We need the lid over a servo's gear train, which also mounts the servo; x is measured from the case's centre and z from its underside. It meets a 40.1 x 19.8 mm case at z 27, where the mounting plate also bears, with 4.5 mm holes on 49 x 9.5 mm, and four 2 mm tapping screws come up at x ±17.7, y ±7.5 to z 33.8; 3 x 1.5 mm bushes for the gear pins go in from z 36.15 at x 1.15 and 9.75. The gears on those pins reach up to z 36.05, 11.64 mm across at x 1.15 and 7.2 mm at x 9.75, where a 14.58 mm wheel also turns up to z 30. The case's lip, 38.6 x 18.3 mm, rises into the lid to z 28. At x −10.15 it covers a 17.35 mm gear up to z 33.65, lets that gear's 6 mm shaft out at the top and holds a 10 x 2.5 mm bearing from z 36.2, loaded with 255 N, while a 2 mm pin on that gear, 6 mm from the axis and up to z 36.05, must be stopped 95 degrees either side of −x against 133 N; 50,000 a year.

Everything here faces up or down, so the lid moulds in a plain two-part tool, parted under the tabs. PA6-GF30 takes the tapping screws directly, in 1.6 mm pilot holes.

The bearing is a light press in a 9.96 mm seat. At 255 N it bears on the nylon with 255 / (10 × 1.9) ≈ 13 MPa. A 12.8 mm boss leaves 1.4 mm of wall round it, and a lip with a 6.3 mm hole shuts it in from above.

The gear room is 17.7 mm across, 0.17 mm clear of the teeth all round. Two 2.6 mm ribs run from its wall and roof to stop the pin. Each has a shallow round cradle, so the load spreads over a width of 1.24 mm: 133 / (1.24 × 1.75) ≈ 61 MPa, where a flat rib would meet it on a line.

The tabs are 2.5 mm thick with one rib each, and their holes are slotted out to the ends.

The part in CadQuery (millimetres):

```python
"""Top case."""

import math
import cadquery as cq

AX, SPAN_AB, SPAN_BC = -10.15, 11.3, 8.6
BX = AX + SPAN_AB
CX = BX + SPAN_BC
TRAVEL = 95  # degrees each way to the stops
CASE_L, CASE_W, CORNER_R = 40.5, 20.2, 0.5
DRAFT, EDGE_R = 0.5, 0.2
LOWER_SEAM, UPPER_SEAM, SHOULDER_Z, HOOD_Z = 5.7, 27, 35.9, 38
EDGE_STEP = 0.3
TAB_SPAN, TAB_T, TAB_R = 55.8, 2.5, 2.2
MOUNT_X, MOUNT_Y, MOUNT_D, MOUNT_SLOT = 49, 9.5, 4.5, 2.6  # standard servo bay: four holes on 49 x 9.5
RIB_T, RIB_H, RIB_L, RIB_TIP = 1.1, 1.9, 7.4, 0.5
DRUM_R, HOOD_W, HOOD_END, HOOD_BLEND = 9.8, 17.2, 14.7, 3
BOSS_D, BOSS_Z, CAP_D, CAP_Z, SHAFT_HOLE = 12.8, 39.3, 11, 39.6, 6.3
FRAME_X, FRAME_Z, PAD_R = 1.7, 38.5, 2.2
LABEL_L = 10.8
LABEL_W = 15.8
LABEL_R = 0.8
LABEL_SINK = 0.2
LABEL_X = (FRAME_X + HOOD_END) / 2
BULGE_R, BULGE_Z = 7.2, 37.7
SCREW_X = 17.7
SCREW_Y = 7.5
LIP_IN = 0.75
LIP_PLAY = 0.05
LIP_TOP = 28
WALL = 1.3
LID_WALL = 1.15
LID_ROOF, HOOD_ROOF, GEAR_ROOM_R, BUSH_BOSS_D = 34.6, 36.5, 8.85, 5
STOP_T, STOP_R, STOP_Z, CRADLE = 2.4, 5.3, 34.1, 0.2  # stop ribs in the lid
COLUMN_R = 1.95
PILOT_D = 1.6
PILOT_TOP = 34.6
LEAD_IN, ROOT_R = 0.3, 0.4
PINION_2_Z1 = 36.05
PRESS = 0.04
FINE_PRESS = 0.01
END_PLAY, LID_PLAY, OUTPUT_PLAY, BREAK = 0.05, 0.1, 0.15, 0.1
BUSH_D, BUSH_L = 3, 1.5  # knurled outside
LID_BUSH_Z = PINION_2_Z1 + LID_PLAY
SPLINE_Z = 38.7
BEARING_D = 10
BEARING_W = 2.5
RELIEF_D = 9
LID_SEAT_D = BEARING_D - PRESS
UPPER_BEARING_Z = SPLINE_Z - BEARING_W
STOP_HOLE = 2
STOP_PIN_R = 6
STOP_PIN_D = STOP_HOLE + FINE_PRESS


def lean(height, angle=DRAFT):
    """How far a drafted wall moves in over a height."""
    return height * math.tan(math.radians(angle))


def case_plan(z, inset=0):
    """Length, width and corner radius of the case, which is widest at the lower seam."""
    off = lean(abs(z - LOWER_SEAM)) + inset
    return CASE_L - 2 * off, CASE_W - 2 * off, CORNER_R


def rounded(length, width, radius, center):
    """A rounded rectangle about a centre."""
    plan = cq.Sketch().rect(length, width).vertices().fillet(radius).reset()
    return plan.moved(cq.Location(cq.Vector(*center)))


def corner_pad(radius, z):
    """A pad, round about a case screw and open to the corner."""
    reach = 3 * radius
    return rounded(2 * reach, 2 * reach, radius, (SCREW_X + reach - radius, SCREW_Y + reach - radius, z))


def loft(*sections, plane="XY"):
    return cq.Workplane(plane).placeSketch(*sections).loft(ruled=True)


def cylinder(radius, x, z0, z1):
    return cq.Workplane("XY", origin=(x, 0, z0)).circle(radius).extrude(z1 - z0)


def cone(r0, r1, height, x, y, z):
    return cq.Workplane(obj=cq.Solid.makeCone(r0, r1, height, cq.Vector(x, y, z)))


def screw_places():
    return [(sx * SCREW_X, sy * SCREW_Y) for sx in (-1, 1) for sy in (-1, 1)]


def rim(body, z):
    """Outer edges of the flat face at a height."""
    face = body.faces("|Z").filter(lambda f: abs(f.Center().z - z) < 0.01).val()
    return face.outerWire().Edges()


def rib_end(x, width, top, bottom):
    """Section of a tab's rib, rounded at the top."""
    height = top - bottom
    section = cq.Sketch().rect(width, height).vertices(">Y").fillet(0.4 * width).reset()
    return section.moved(cq.Location(cq.Vector(0, top - height / 2, x)))


def top_case_skin():
    step_z, tab_z = SHOULDER_Z - EDGE_STEP, UPPER_SEAM + TAB_T
    # Tabs with four slotted holes
    skin = loft(
        *[
            rounded(TAB_SPAN - 2 * lean(z - UPPER_SEAM), case_plan(z)[1], TAB_R, (0, 0, z))
            for z in (UPPER_SEAM, tab_z)
        ]
    )
    seam = cq.Workplane("XY", origin=(0, 0, UPPER_SEAM))
    skin = skin.cut(seam.rarray(MOUNT_X, MOUNT_Y, 2, 2).circle(MOUNT_D / 2).extrude(TAB_T))
    skin = skin.cut(seam.rarray(TAB_SPAN, MOUNT_Y, 2, 2).rect(TAB_SPAN - MOUNT_X, MOUNT_SLOT).extrude(TAB_T))
    # Gear box with a fine step round its shoulder
    skin = skin.union(loft(*[rounded(*case_plan(z), (0, 0, z)) for z in (tab_z, step_z)]))
    shoulder = rounded(*case_plan(SHOULDER_Z, EDGE_STEP), (0, 0, step_z))
    skin = skin.union(cq.Workplane("XY").placeSketch(shoulder).extrude(EDGE_STEP))
    # One round-backed rib on each tab, tapering toward its end
    wall = case_plan(tab_z + RIB_H)[0] / 2 - 0.2
    for side in (-1, 1):
        rib = loft(
            rib_end(side * wall, RIB_T, tab_z + RIB_H, tab_z - TAB_T / 2),
            rib_end(side * (wall + RIB_L), RIB_TIP, tab_z - 0.02, tab_z - TAB_T / 2),
            plane="YZ",
        )
        skin = skin.union(rib)
    # Drum over the output gear, blended into the hood
    hood = (
        cq.Workplane("XY", origin=(AX, 0, step_z))
        .rect(HOOD_END - AX, HOOD_W, centered=(False, True))
        .extrude(HOOD_Z - step_z)
        .union(cylinder(DRUM_R, AX, step_z, HOOD_Z))
        .edges("|Z")
        .edges("<X")
        .fillet(HOOD_BLEND)
    )
    skin = skin.union(hood)
    # Label frame with the pad over the centre pin
    frame = (
        cq.Workplane("XY", origin=(FRAME_X, 0, HOOD_Z))
        .rect(HOOD_END - FRAME_X, HOOD_W, centered=(False, True))
        .extrude(FRAME_Z - HOOD_Z)
        .union(cylinder(PAD_R, FRAME_X, HOOD_Z, FRAME_Z))
    )
    label = rounded(LABEL_L + 0.2, LABEL_W + 0.2, LABEL_R + 0.1, (LABEL_X, 0, FRAME_Z - LABEL_SINK))
    skin = skin.union(frame).cut(cq.Workplane("XY").placeSketch(label).extrude(LABEL_SINK))
    # Bulge over the second gear, stepped bearing boss
    skin = (
        skin.union(cylinder(BULGE_R, CX, SHOULDER_Z, BULGE_Z))
        .union(cylinder(BOSS_D / 2, AX, HOOD_Z, BOSS_Z))
        .union(cylinder(CAP_D / 2, AX, HOOD_Z, CAP_Z))
    )
    skin = skin.newObject(rim(skin, BOSS_Z)).fillet(EDGE_R)
    skin = skin.newObject([e for e in rim(skin, BULGE_Z) if e.geomType() == "CIRCLE"]).fillet(EDGE_R)
    skin = skin.newObject([e for e in rim(skin, HOOD_Z) if e.Center().x < FRAME_X - PAD_R - 0.5]).fillet(EDGE_R)
    skin = skin.newObject([e for e in rim(skin, FRAME_Z) if e.Center().x > FRAME_X + 1]).fillet(EDGE_R)
    return skin


case, seat_top = top_case_skin(), UPPER_BEARING_Z + BEARING_W
# Rebate for the middle case's lip
rebate = rounded(*case_plan(UPPER_SEAM, LIP_IN - LIP_PLAY), (0, 0, UPPER_SEAM))
case = case.cut(cq.Workplane("XY").placeSketch(rebate).extrude(LIP_TOP - UPPER_SEAM))
# Gear room between four screw bosses
columns = (
    loft(*[corner_pad(COLUMN_R + lean(z - LIP_TOP), z) for z in (LIP_TOP, LID_ROOF)])
    .mirror("YZ", union=True)
    .mirror("XZ", union=True)
)
room = loft(*[rounded(*case_plan(z, LID_WALL), (0, 0, z)) for z in (LIP_TOP, LID_ROOF)]).cut(columns)
case = case.cut(room)
case = case.cut(
    cone(GEAR_ROOM_R + lean(LID_ROOF - LIP_TOP), GEAR_ROOM_R, LID_ROOF - LIP_TOP, AX, 0, LIP_TOP)
)
hollow = (
    cq.Workplane("XY", origin=(AX, 0, LID_ROOF))
    .rect(HOOD_END - AX - WALL, HOOD_W - 2 * WALL, centered=(False, True))
    .extrude(HOOD_ROOF - LID_ROOF)
    .union(cylinder(DRUM_R - WALL, AX, LID_ROOF, HOOD_ROOF))
    .union(cylinder(BULGE_R - WALL, CX, LID_ROOF, HOOD_ROOF))
)
case = case.cut(hollow)
case = case.newObject(rim(case, HOOD_ROOF)).fillet(ROOT_R)
for x, y in screw_places():
    case = case.cut(
        cone(PILOT_D / 2, PILOT_D / 2 - lean(PILOT_TOP - LIP_TOP), PILOT_TOP - LIP_TOP, x, y, LIP_TOP)
    )
# Two ribs that stop the output gear's pin, each with a cradle that spreads its load
stop = (
    cq.Workplane("XY")
    .moveTo(STOP_R, -STOP_PIN_D / 2 - STOP_T)
    .rect(GEAR_ROOM_R - STOP_R + 0.3, STOP_T + CRADLE, centered=False)
    .extrude(HOOD_ROOF - STOP_Z)
    .cut(
        cq.Workplane("XY")
        .moveTo(STOP_PIN_R, END_PLAY)
        .circle(STOP_PIN_D / 2 + END_PLAY)
        .extrude(HOOD_ROOF - STOP_Z)
    )
    .rotate((0, 0, 0), (0, 0, 1), 180 - TRAVEL)
    .translate((AX, 0, STOP_Z))
)
case = case.union(stop).union(stop.mirror("XZ"))
# Sockets for the pin bushes
socket_z = LID_BUSH_Z + BREAK
for x in (BX, CX):
    case = (
        case.union(cylinder(BUSH_BOSS_D / 2, x, socket_z, HOOD_ROOF))
        .cut(cylinder(BUSH_D / 2, x, socket_z, LID_BUSH_Z + BUSH_L))
        .cut(cone(BUSH_D / 2 + LEAD_IN, BUSH_D / 2, LEAD_IN, x, 0, socket_z))
    )
# Seat of the upper bearing, and the shaft's hole
case = (
    case.cut(cylinder(LID_SEAT_D / 2, AX, HOOD_ROOF, seat_top))
    .cut(cone(LID_SEAT_D / 2 + 0.25, LID_SEAT_D / 2, LEAD_IN, AX, 0, HOOD_ROOF))
    .cut(cylinder(RELIEF_D / 2, AX, HOOD_ROOF, seat_top + OUTPUT_PLAY))
    .cut(cylinder(SHAFT_HOLE / 2, AX, HOOD_ROOF, CAP_Z))
)

result = case
```
